Design the upper shelf for the electronics in our vehicle's hull, 20 a year. It comes in flat through a 424 mm round opening, with a rib reaching in to radius 207.5. Origin: hull axis, millimetres.

It rests on four pillars, M5 screws, at (135,110), (-115,100), (136,-122) and (180,45). It carries 0.4 kg, screwed from below with M3 at:
- router (15,127), (95,127)
- compass unit (-115,138), (-85,138)
- satellite receiver (-60,112), (-16,112)
- radio (122,62), (148,62)
- controller board x = 110 and 190, y = -38 and 22
- switch tower, by 2.9 mm tapping screws instead: (124.9,-142.5), (102.6,-159.4)

An antenna post takes an M6 screw at (-12,168). The battery, its strap and the fuses below must lift out or be reached from above: keep x below 102 open from y = -120 to 70, and x below 80 from there on towards -y. The open space may have corners rounded to 20 mm.

The units lie along two sides and the battery needs the rest, so the tray is an L inside a circle of 200 mm radius. That radius passes the opening and its rib. The inner edges run at x = 103 and y = 74, just outside the space to be kept open, and step in to x = 80 near the tower's foot.

I choose ABS sheet, 4 mm thick. It insulates, so a dropped lead or a board's underside can't short on it, and it weighs little.

I have the sheet routed, not laser-cut: a laser melts the edges of ABS and drives poisonous fumes out of it, hydrogen cyanide among them. A 3 mm cutter makes outline and holes in one go: 5.5 mm for the pillars, 6.6 mm for the antenna post and 3.4 mm for the M3 and tapping screws. The inner corners are rounded to 15 and 20 mm, since a sharp one would start a crack when somebody leans on the tray.

The part in CadQuery (millimetres):

```python
"""Tray."""

import cadquery as cq

CLEAR = {3: 3.4, 4: 4.5, 5: 5.5, 6: 6.6}  # ISO 273 medium
KEY_ANGLE = -50
PILLAR_AT = ((135, 110), (-115, 100), (136, -122), (180, 45))
TRAY_Z, TRAY_T, TRAY_R = 280, 4, 200
TRAY_TOP = TRAY_Z + TRAY_T
TRAY_OPENING = ((-250, 74), (103, 74, 15), (103, -128, 20), (80, -160, 20), (80, -250), (-250, -250))
ROUTER_AT = (55, 127)
ROUTER_HOLES = ((-40, 0), (40, 0))
IMU_AT = (-100, 138)
IMU_HOLES = ((-15, 0), (15, 0))
GNSS_AT = (-38, 112)
GNSS_HOLES = ((-22, 0), (22, 0))
PATCH_AT = (-12, 168)
RADIO_AT = (135, 62)
RADIO_HOLES = ((-13, 0), (13, 0))
CONTROLLER_AT = (150, -8)
CONTROLLER_HOLES = tuple((x, y) for x in (-40, 40) for y in (-30, 30))
REED_ASIDE = 3  # degrees clockwise from KEY_ANGLE to the switch tower
TOWER_R = 189
TOWER_SCREW_Y = 14


def profile(height, *corners):
    """A prism on XY through corners (u, v) or (u, v, radius)."""
    body = cq.Workplane("XY").polyline([c[:2] for c in corners]).close().extrude(height)
    for corner in corners:
        if len(corner) > 2:
            middle = (*corner[:2], height / 2)
            body = body.edges(cq.selectors.NearestToPointSelector(middle)).fillet(corner[2])
    return body


def spots(place, points):
    """Points of a unit as they lie on the plate that carries it."""
    return [(place * cq.Location((x, y, 0))).toTuple()[0][:2] for x, y in points]


def ears(reach):
    return (0, -reach), (0, reach)


CONTROLLER_SPOTS = spots(cq.Location((*CONTROLLER_AT, 0)), CONTROLLER_HOLES)
UNIT_SPOTS = [p for at, holes in ((ROUTER_AT, ROUTER_HOLES), (IMU_AT, IMU_HOLES), (GNSS_AT, GNSS_HOLES), (RADIO_AT, RADIO_HOLES)) for p in spots(cq.Location((*at, 0)), holes)]
TOWER_PLACE = cq.Location((0, 0, 0), (0, 0, 1), KEY_ANGLE - REED_ASIDE) * cq.Location((TOWER_R, 0, TRAY_TOP))
TOWER_SPOTS = spots(TOWER_PLACE, ears(TOWER_SCREW_Y))

tray = (
    cq.Workplane("XY")
    .circle(TRAY_R)
    .extrude(TRAY_T)
    .cut(profile(TRAY_T, *TRAY_OPENING))
    .edges("|Z")
    .edges("<X or <Y")
    .fillet(6)
)
tray = (
    tray.faces(">Z")
    .workplane(origin=(0, 0, TRAY_T))
    .pushPoints([PATCH_AT])
    .hole(CLEAR[6])
    .pushPoints(PILLAR_AT)
    .hole(CLEAR[5])
    .pushPoints([*UNIT_SPOTS, *CONTROLLER_SPOTS, *TOWER_SPOTS])
    .hole(CLEAR[3])
)

result = tray
```
